The rear of a walking robot's pelvis needs a cover that hides the frame and hip drives and leaves the legs free. Datum: the middle of the hip axis; x sideways, y back, z up.

- Frame: an 8 mm plate, rear face at y 49, with 3.4 mm holes at x ±62, z 74. The front cover has screw bosses against the plate's other side.
- Front cover: meets this one at the plane y 22.
- Hip drives: 100 mm in diameter on the hip axis, out to x 69; round guards of 132 mm from x 76 outward.
- Waist sleeve: a fabric hem at z 84 to 90, about y 108, needs something to be taped to over 140 mm of width.
- Thighs: upright, their covers span x 31 to 204 on each side and reach back to y 79; their top edge is at z -70 behind and about z 20 outside. They swing 30° back, 30° out and 10° in, and turn 45° each way about their length.
- Load: its own weight and pushes by hand, indoors.
- 50 a year.

Fifty a year don't pay for a mould, and the shape has deep posts and an inner ledge, so I print it in PA12 powder and paint it. The wall is 2.5 mm.

The shell bulges to about 150 mm behind the hip axis, while the frame plate is at 49. Rather than use very long screws, I run two 10 mm posts forward to the plate. Each has a 6.5 mm well that ends in a 2.5 mm floor, so a short screw clamps this cover, the plate and the front cover together. Ribs of 1.6 mm run down and outward from each post and tie it to the shell.

Round the hip drives the openings are 108 mm, and round the guards 136 mm, which leaves 4 and 2 mm. An arch on each side clears the thigh. Inside, a ledge 6 mm high and 140 mm wide takes the sleeve's hem. The front edge stops 0.3 mm short of the parting plane, this cover's half of a 0.6 mm seam.

CAD program (build123d, mm):

```python
"""Pelvis back. Here z = 0 is the floor, 880 mm below the hip axis; x and y are as in the brief."""

import math
from types import SimpleNamespace
from build123d import *

HIP_Z = 880
WAIST_Y = 10
BIG_END = SimpleNamespace(name="Joint", bore=15, tube=18, pilot=22, shaft=25, race=32, overhang=5, brake=48, brake_pilot=36, flange=64, chamber=66, spigot=69, window=54, post_circle=57,
                          lead_r=28.5, lead=3.2, brake_lead=(23.5, 18.6), bearing="thin ball bearing 6705-2RS, 25 x 32 x 4", brake_torque=2, brake_watts=5, grams=(95, 14, 2.2, 1.8, 3.5))
LARGE = SimpleNamespace(name="Large", case="Large", reducer="Large", end=BIG_END, d=100, half=31, bolt=4, bolts=6, bolt_circle=92, bolt_length=65, bolt_seat=5, clamp_length=30, clamp_seat=6, flute=(14, 5),
                        output=68, raceway=76, out_bolt=5, out_circle=54, out_length=16, dowel=4, cup=80, stator=85, stack=9, gap=58, rotor=47, size=32, ratio=100, rpm=4800, motor=1, rated=67, peak=157,
                        grams=(230, 330, 310, 36, 165, 270, 55))
PLATE = 8
CLEAR = {2: 2.4, 2.5: 2.9, 3: 3.4, 4: 4.5, 5: 5.5, 6: 6.6}  # ISO 273, medium series
WALL, SEAM, GLUE_GAP = 2.5, 0.6, 0.1
HEM = 6
FAR = 400  # reach of cutters that pass right through
POST, WELL, FLOOR, PILOT_HOLE = 8, 6.5, 2.5, 2.2  # bosses for the cover screws
BALL_R = 66
COVER_RIB = 1.6
PELVIS_SPLIT = 22
PELVIS_POSTS = [(62, 954), (-62, 954)]
PELVIS_SKIN = [(820, -36, 36, -30, 50, 2.4, 0), (830, -72, 72, -66, 86, 2.4, 0.05), (860, -115, 115, -96, 122, 2.4, 0.1), (905, -146, 146, -112, 146, 2.3, 0.18), (950, -153, 153, -112, 150, 2.25, 0.22),
               (985, -144, 144, -108, 138, 2.3, 0.18), (1010, -128, 128, -103, 119, 2.4, 0.1), (1030, -116, 116, -98, 107, 2.4, 0.05)]
WAIST_SKIN = [(964, -112, 112, -101, 108, 2.5, 0), (1000, -113, 113, -97, 108, 2.5, 0), (1025, -110, 110, -92, 102, 2.6, 0), (1062, -105, 105, -84, 98, 2.7, 0), (1095, -106, 106, -90, 88, 2.7, 0), (1155, -114, 114, -104, 92, 2.7, 0)]
PELVIS_RIM = [(0, 972), (24, 978), (39, 998), (54, 1015), (80, 1022), (125, 1019), (180, 1016)]


def section(z, x0, x1, y0, y1, fullness, taper):
    """A closed outline at height z: an ellipse at fullness 2, nearly square at 6."""
    points = []
    for k in range(28):
        s, c = math.sin(k * math.tau / 28), math.cos(k * math.tau / 28)
        r = (abs(s) ** fullness + abs(c) ** fullness) ** (-1 / fullness)
        points.append(((x0 + x1 + (x1 - x0) * r * s * (1 + taper * r * c)) / 2, (y0 + y1 + (y1 - y0) * r * c) / 2, z))
    return Wire([Edge.make_spline(points, periodic=True, parameters=list(range(29)))])


def even(rows, count):
    """Rows at even steps, on smooth curves through the given ones."""
    steps = [math.hypot(b[0] - a[0], max(abs(v - u) for u, v in zip(a[1:5], b[1:5]))) for a, b in zip(rows, rows[1:])]
    rates = [[(v - u) / h for u, v in zip(a, b)] for a, b, h in zip(rows, rows[1:], steps)]
    slopes = [rates[0], *([2 * p * q / (p + q) if p * q > 0 else 0 for p, q in zip(a, b)] for a, b in zip(rates, rates[1:])), rates[-1]]
    out = []
    for i in range(count):
        s, k = i * sum(steps) / (count - 1), 0
        while k < len(steps) - 1 and s > steps[k]:
            s, k = s - steps[k], k + 1
        t, h = s / steps[k], steps[k]
        out.append([(1 + 2 * t) * (1 - t) ** 2 * a + t * (1 - t) ** 2 * h * p + t * t * (3 - 2 * t) * b + t * t * (t - 1) * h * q for a, b, p, q in zip(rows[k], rows[k + 1], slopes[k], slopes[k + 1])])
    return out


def skin(rows, inset=0.0, shut=(False, False), run_out=0.5):
    """A smooth solid through the rows. With inset, the room inside it, which runs out through each end that isn't shut."""
    rows = even(rows, 24)
    rows = [rows[0], *([(u + 2 * v + w) / 4 for u, v, w in zip(*three)] for three in zip(rows, rows[1:], rows[2:])), rows[-1]]
    if inset:
        inner = []
        for k, row in enumerate(rows):
            a, b = rows[max(k - 1, 0)], rows[min(k + 1, len(rows) - 1)]
            slopes = [(b[i] - a[i]) / (b[0] - a[0]) * (-1 if i % 2 else 1) for i in range(1, 5)]
            mean = sum(slopes) / 4
            rise = inset * mean / math.hypot(1, mean)
            sides = [row[i] + (inset * math.hypot(1, s) - s * rise) * (1 if i % 2 else -1) for i, s in zip(range(1, 5), slopes)]
            inner.append([row[0] + rise, *sides, *row[5:]])
        for k, way in ((0, -1), (-1, 1)):
            z = rows[k][0] + way * (-inset if shut[k] else run_out)
            end, near = inner[k], inner[k - way]
            inner[k] = [z, *end[1:]] if shut[k] and abs(z - end[0]) < 1 else [u + (v - u) * (z - end[0]) / (near[0] - end[0]) for u, v in zip(end, near)]
        rows = inner
    return Solid.make_loft([section(*row) for row in rows])


def beyond(rim, way, shift=0.0, inner=12):
    """All that lies above (way 1) or below (way -1) a wavy edge round the z axis. An edge given from 0 to 180 degrees is symmetric."""
    if rim[0][0] == 0:
        rim = [(-a, z) for a, z in reversed(rim[1:-1])] + rim
    rim = [(a + turn, z) for turn in (-360, 0, 360, 720) for a, z in rim]
    rates = [(b[1] - a[1]) / (b[0] - a[0]) for a, b in zip(rim, rim[1:])]
    slopes = [0, *(2 * p * q / (p + q) if p * q > 0 else 0 for p, q in zip(rates, rates[1:])), 0]
    heights = []
    for angle in range(180, 540, 6):
        k = max(i for i, (a, _) in enumerate(rim) if a <= angle)
        h = rim[k + 1][0] - rim[k][0]
        t = (angle - rim[k][0]) / h
        heights.append((angle - 89, shift + rim[k][1] + (rim[k + 1][1] - rim[k][1]) * t * t * (3 - 2 * t) + h * t * (1 - t) * ((1 - t) * slopes[k] - t * slopes[k + 1])))
    edges = [Edge.make_spline([(*polar(r, a - 1), z) for a, z in heights], periodic=True, parameters=list(range(61))) for r in (inner, FAR / 2)]
    return Solid.extrude(Face.make_surface_from_curves(*edges), Vector(0, 0, way * FAR))


def outline(corners, plane=Plane.XY):
    """A flat face through corners (u, v), or (u, v, radius) where they are rounded."""
    points, edges, ends = [Vector(*c[:2]) for c in corners], [], []
    for k, corner in enumerate(corners):
        p, radius = points[k], corner[2] if len(corner) > 2 else 0
        a, b = (points[k - 1] - p).normalized(), (points[(k + 1) % len(points)] - p).normalized()
        half = math.acos(max(-1.0, min(1.0, a.dot(b)))) / 2
        leg = radius / math.tan(half)
        ends.append((p + a * leg, p + b * leg))
        if radius:
            edges.append(Edge.make_three_point_arc(p + a * leg, p + (a + b).normalized() * (radius / math.sin(half) - radius), p + b * leg))
    edges += [Edge.make_line(a[1], b[0]) for a, b in zip(ends, ends[1:] + ends[:1]) if (a[1] - b[0]).length > 1e-6]
    return plane * Face(Wire(edges))


def across(axis, at):
    """The plane square to an axis: on x it is drawn in (y, z), on y in (x, z), on z in (x, y)."""
    return {"x": Plane.YZ.offset(at), "y": Plane.XZ.offset(-at), "z": Plane.XY.offset(at)}[axis]


def prism(axis, start, end, corners, grow=0.0):
    """An outline drawn out along an axis from start to end, larger all round by grow."""
    face = outline(corners, across(axis, start))
    if grow:
        face = Face(face.outer_wire().offset_2d(grow, kind=Kind.INTERSECTION))
    return Solid.extrude(face, Vector(*((end - start) * (a == axis) for a in "xyz")))


def hull(axis, start, end, circles):
    """A plate drawn tight round circles (u, v, radius), which are listed anticlockwise."""
    spans = []
    for a, b in zip(circles, circles[1:] + circles[:1]):
        normal = math.degrees(math.atan2(b[1] - a[1], b[0] - a[0]) - math.acos((a[2] - b[2]) / math.dist(a[:2], b[:2])))
        spans.append((Vector(a[:2]) + polar(a[2], normal), Vector(b[:2]) + polar(b[2], normal), normal))
    edges = [Edge.make_line(p, q) for p, q, _ in spans]
    for k, (u, v, radius) in enumerate(circles):
        if radius:
            middle = spans[k - 1][2] + (spans[k][2] - spans[k - 1][2]) % 360 / 2
            edges.append(Edge.make_three_point_arc(spans[k - 1][1], Vector(u, v) + polar(radius, middle), spans[k][0]))
    return Solid.extrude(across(axis, start) * Face(Wire(edges)), Vector(*((end - start) * (a == axis) for a in "xyz")))


def rod(axis, start, end, d, u=0.0, v=0.0):
    """A cylinder along an axis from start to end, at (u, v) across it."""
    way = Vector(*((end - start) * (a == axis) for a in "xyz"))
    return Solid.make_cylinder(d / 2, way.length, Plane(across(axis, start).from_local_coords((u, v)), z_dir=way))


def block(x0, x1, y0, y1, z0, z1):
    return Solid.make_box(abs(x1 - x0), abs(y1 - y0), abs(z1 - z0), Plane((min(x0, x1), min(y0, y1), min(z0, z1))))


def polar(radius, angle):
    return radius * math.cos(math.radians(angle)), radius * math.sin(math.radians(angle))


def cut(*tools):
    add(list(tools), mode=Mode.SUBTRACT)


def keep(tool):
    add(tool, mode=Mode.INTERSECT)


def posts(spots, y, way, d=POST):
    return [rod("y", y, y + way * FAR, d, x, z) for x, z in spots]


def pilot_holes(spots, y, way, depth=13):
    return [rod("y", y, y + way * depth, PILOT_HOLE, x, z) for x, z in spots]


def wells(spots, y, way):
    """Recessed holes for screws whose bosses bear on a face at y."""
    return [rod("y", y, y + way * FAR, CLEAR[3], x, z) for x, z in spots] + posts(spots, y + way * FLOOR, way, WELL)


def ribs(runs, y, way):
    """Thin walls from one place (x, z) to another, which start a little off the face at y that the posts bear on."""
    return [hull("y", y + way, y + way * FAR, [(*a, COVER_RIB / 2), (*b, COVER_RIB / 2)]) for a, b in runs]


def half_shell(outer, room, split, spots, tab, front, trims, webs=()):
    """The front or rear half of a cover. Screws come from behind, through wells in the rear half and a tab of the frame, into bosses of the front half."""
    way = -1 if front else 1
    bosses = [*(posts(spots, tab[0], -1) if front else posts(spots, tab[1], 1, POST + 2)), *webs]
    with BuildPart() as part:
        add(outer)
        keep(block(-FAR, FAR, split + way * SEAM / 2, way * FAR, -FAR, 2000).fuse(*bosses))
        cut(room.cut(*bosses))
        for trim in trims:
            cut(trim)
        cut(*(pilot_holes(spots, tab[0], -1) if front else wells(spots, tab[1], 1)))
    return part.part


def hem_ledge(rows, top, reach):
    """A ledge inside a cover, to which the hem of a fabric sleeve is taped; reach is (x0, x1, y0, y1)."""
    return block(*reach, top - HEM, top).cut(skin(rows, -GLUE_GAP))


front = False

arch = prism("x", 0, FAR, [(-130, 800), (-130, 898), (-40, 953, 60), (34, 952, 50), (84, 912, 50), (122, 800)])
arch &= prism("y", -FAR, FAR, [(12, 790), (25, 850, 80), (47, 906, 36), (96, 940), (96, 960), (FAR, 960), (FAR, 790)])
trims = [beyond(PELVIS_RIM, 1), arch, arch.mirror(Plane.YZ), *(rod("x", s * x, s * FAR, d, 0, HIP_Z) for s in (1, -1) for x, d in ((30, LARGE.d + 8), (68, 2 * BALL_R + 4)))]
trims += [rod("x", -FAR, FAR, LARGE.d + 4, PELVIS_SPLIT, HIP_Z)] * front  # so that it passes the hips' units on its way in
room = skin(PELVIS_SKIN, WALL, (True, False)).cut(hem_ledge(WAIST_SKIN, WAIST_SKIN[0][0] + HEM, (-70, 70, -FAR, FAR)))
tab, (x, z) = (WAIST_Y + LARGE.half, WAIST_Y + LARGE.half + PLATE), PELVIS_POSTS[0]
webs = ribs([((s * x, z), end) for s in (1, -1) for end in ((s * x, z - 18), (s * (x + 15), z))], tab[not front], -1 if front else 1)

result = half_shell(skin(PELVIS_SKIN), room, PELVIS_SPLIT, PELVIS_POSTS, tab, front, trims, webs)
```
